A flat cover closes the top of a wheel pod on a competition robot. Two opposite edges of it need something to screw down to: on one edge stands the body's side, on the other a 6 mm plate, both upright aluminium faces that look at each other. Please design one piece that serves both edges.

Datum: the middle of the cover's length, and its underside. Both upright faces have M3 threads 53 mm either side of the middle, 3 mm below the underside. The cover has 4.5 mm holes 67 mm either side of the middle; one row lies 14.5 mm from the body's side, the other 5.5 mm from the plate.

Someone may lean on the cover with 200 N. The cover is 162 mm long; stay within it, and within 8 mm below it. Four pieces a year.

One piece has to fit two faces whose cover holes lie at different distances, 14.5 and 5.5 mm. These add up to 20 mm, so a bar 20 mm wide, with its threads 14.5 mm from one edge, fits both places without being turned round.

It is sawn from 20 × 6 mm 6061-T6 flat bar, 152 mm long, which keeps it 5 mm inside each end of the cover. Two M4 threads run through its thickness at ±67 mm. Two 3.4 mm holes run across its full width at ±53 mm and mid-thickness, so a screw can enter from either edge.

With 200 N at the free edge, the bar levers on its lower corner, 3 mm below the screws: 200 × 20 / 3 = 1,330 N, or about 670 N on each M3 screw. That is some 130 MPa in its thread section.

The part in build123d (millimetres):

```python
"""Near rail. The origin is the middle of the bar, 3 mm below the cover's underside; x points away from the robot's body."""

from build123d import *

def polar(radius, angle):
    return Vector(radius, 0).rotate(Axis.Z, angle)


def turned(point, angle):
    return Vector(point).rotate(Axis.Z, angle)


SHEET = 3
PLATE = 6
CLEAR = {2: 2.4, 3: 3.4, 4: 4.5, 5: 5.5, 6: 6.6}
SIDES = (-1, 1)
TOP = 246  # covers and straps above the carpet
DECK = TOP - SHEET
WHEEL_D = 140
AXLE_Z = WHEEL_D / 2
AXLES = {"near": (-28, 1), "middle": (340, -1), "far": (575, -1)}
LEAN = 48
KNUCKLES_AT = (Vector(111, 21), Vector(104, -15))
LINK = 100
LINK_ANGLE = 22
DROOP = {"near": 5, "middle": 5, "far": 0}
KNUCKLES = [turned(knuckle, LEAN) for knuckle in KNUCKLES_AT]
PIVOTS = [knuckle + polar(LINK, LINK_ANGLE) for knuckle in KNUCKLES]
DAMPER_ARM = 29.5
DAMPER_ANGLE = 127
DAMPER_TOPS = {axle: PIVOTS[0] + polar(DAMPER_ARM, DAMPER_ANGLE + droop) for axle, droop in DROOP.items()}
COVER_END = 14
RAIL_WIDTH, RAIL_SHORT, RAIL_SCREW_END, RAIL_HOLE = 20, 5, 28, 4.5  # bars under the covers
NEAR_POD_Y = (AXLES["near"][0] + AXLES["middle"][0]) / 2


def side_view(axle, point):
    y, toward = AXLES[axle]
    return Vector(y + toward * point.X, AXLE_Z + point.Y)


PODS = {
    "near": {
        "cover": (86, 248),
        "holes_toward": 1,
        "axles": ("near", "middle"),
        "rods": [side_view("near", DAMPER_TOPS["near"]), side_view("middle", DAMPER_TOPS["middle"]), Vector(NEAR_POD_Y, 148)],
        "braces": [],
        "outer": [(90, DECK), (96, 182), (134, 138), (178, 138), (240, 182), (246, DECK)],
        "inner": [(96, 237), (96, 195), (140, 139), (172, 139), (216, 195), (216, 237)],
        "grommet": Vector(NEAR_POD_Y, 192),
    },
    "far": {
        "cover": (402, 519),
        "holes_toward": -1,
        "axles": ("far",),
        "rods": [side_view("far", DAMPER_TOPS["far"]), Vector(392, 222), Vector(378, 180)],  # the lowest stays clear of the middle tyre at full bump
        "braces": [Vector(498, 227)],  # over the wheel's reach
        "outer": [(390, DECK), (383, 230), (369, 184), (369, 170), (392, 138), (455, 200), (490, 228), (518, 230), (518, DECK)],
        "inner": [(384, 232), (369, 184), (369, 170), (402, 160), (451, 205), (507, 218), (507, 237), (428, 237), (418, 232)],
        "grommet": Vector(404, 193),
    },
}
for pod in PODS.values():
    pod["middle"], pod["length"] = sum(pod["cover"]) / 2, pod["cover"][1] - pod["cover"][0]
    pod["pins"] = [side_view(axle, pivot) for axle in pod["axles"] for pivot in PIVOTS]
    pod["rail_screws"] = [way * (pod["length"] / 2 - RAIL_SCREW_END) for way in SIDES]
    pod["cover_screws"] = [way * (pod["length"] / 2 - COVER_END) for way in SIDES]
    pod["origin"] = Vector(pod["middle"], DECK)
DOWN = (Align.CENTER, Align.CENTER, Align.MAX)


def facing(point, normal):
    """A place on a face; holes and screws run into it against the normal."""
    return Location(Plane(origin=point, z_dir=normal))


def on_top(points, z):
    return [Location((Vector(point).X, Vector(point).Y, z)) for point in points]


def holes(diameter, places, depth):
    with Locations(*places):
        Cylinder(diameter / 2, depth, align=DOWN, mode=Mode.SUBTRACT)


def through(diameter, points, thickness):
    """Holes through a plate that lies evenly about z = 0."""
    holes(diameter, on_top(points, thickness / 2), thickness)


pod = PODS["near"]

with BuildPart() as rail:
    Box(RAIL_WIDTH, pod["length"] - 2 * RAIL_SHORT, PLATE)
    through(4, [(RAIL_HOLE, y) for y in pod["cover_screws"]], PLATE)
    holes(CLEAR[3], [facing((RAIL_WIDTH / 2, y, 0), (1, 0, 0)) for y in pod["rail_screws"]], RAIL_WIDTH)

result = rail.part
```
